This wall separates the tube-handling space of a welding machine from the electrical cabinet behind it. Dust and spatter must stay in front.

The opening is 1100 wide and 1058 high, between two steel posts, a floor sheet and a rail, all part of one welded and coated frame. From its lower left corner, seen from the front:

- Cables pass in membrane grommets made for 36 mm holes in thin sheet, at (417, 38), (732, 38), (595, 113), (910, 113), (290, 1028), (607, 1028) and (990, 1028).
- Behind, a 20 kg control plate hangs on four 20 mm steel bosses at (130, 218), (970, 218), (130, 958) and (970, 958), its weight about 50 mm from the wall. An earth boss sits at (1050, 368).
- In front, two 12 mm steel stays at (250, 798) and (930, 798) carry light hooks.

We build 12 a year.

Bosses, stays and frame are all steel and are coated together, so a flat S235 sheet welded in on its edges is the simplest wall. Nothing has to be folded.

The load is small. The control plate puts 50 N on each boss. Its overhang adds 200 N x 50 mm = 10 N m, which the 740 mm between the boss rows turns into a pull of about 14 N at the top pair. A 2 mm sheet held along its edges carries that, and the grommets grip the same thickness.

The laser cuts the outline and the seven 36 mm holes in one run, so the cable ways keep their place to the edges. Bosses and stays are welded to the plain surface and need no holes. The sheet is cut to the nominal 1100 x 1058, so any shrinkage of the frame has to be dressed off an edge.

CAD program (build123d, mm):

```python
"""Back panel."""

from build123d import *

UP = (0, 0, 1)
CUT = Mode.SUBTRACT
tube = 50
frame_width = 1200
frame_bottom = 60
frame_top = 1220
panel = 2
post_length = frame_top - frame_bottom
short_post_length = post_length - 2 * tube
frame_span = frame_width - 2 * tube
sill_top = frame_bottom + tube
pan_top = sill_top + panel
wall_holes, wall_hole = [(467, 150), (782, 150), (645, 225), (960, 225), (340, 1140), (657, 1140), (1040, 1140)], 36


def on_z(z, points):
    return [(x, y, z) for x, y in points]


def shifted(points, by):
    return [tuple(a + b for a, b in zip(point, by)) for point in points]


def boss(points, face, d, length, mode=Mode.ADD):
    with Locations(*[Plane(point, z_dir=face) for point in points]):
        Cylinder(d / 2, length, align=(Align.CENTER, Align.CENTER, Align.MIN), mode=mode)


def drill(points, face, d, depth):
    boss(points, -Vector(face), d, depth, CUT)


def outline(plane, points, radius=0):
    with BuildSketch(plane) as sketch:
        Polygon(*points, align=None)
        if sketch.sketch.faces()[0].normal_at().dot(plane.z_dir) < 0:
            Polygon(*reversed(points), align=None, mode=Mode.REPLACE)
        if radius:
            fillet(sketch.vertices(), radius)
    return sketch.sketch


def rounded(plane, us, vs, radius):
    return outline(plane, [(us[0], vs[0]), (us[1], vs[0]), (us[1], vs[1]), (us[0], vs[1])], radius)


def plate(xs, ys, thick, radius=0):
    extrude(rounded(Plane.XY, xs, ys, radius), thick)


with BuildPart() as part:
    plate((0, frame_span), (0, short_post_length - panel), panel)
    drill(on_z(panel, shifted(wall_holes, (-tube, -pan_top))), UP, wall_hole, panel)

result = part.part
```
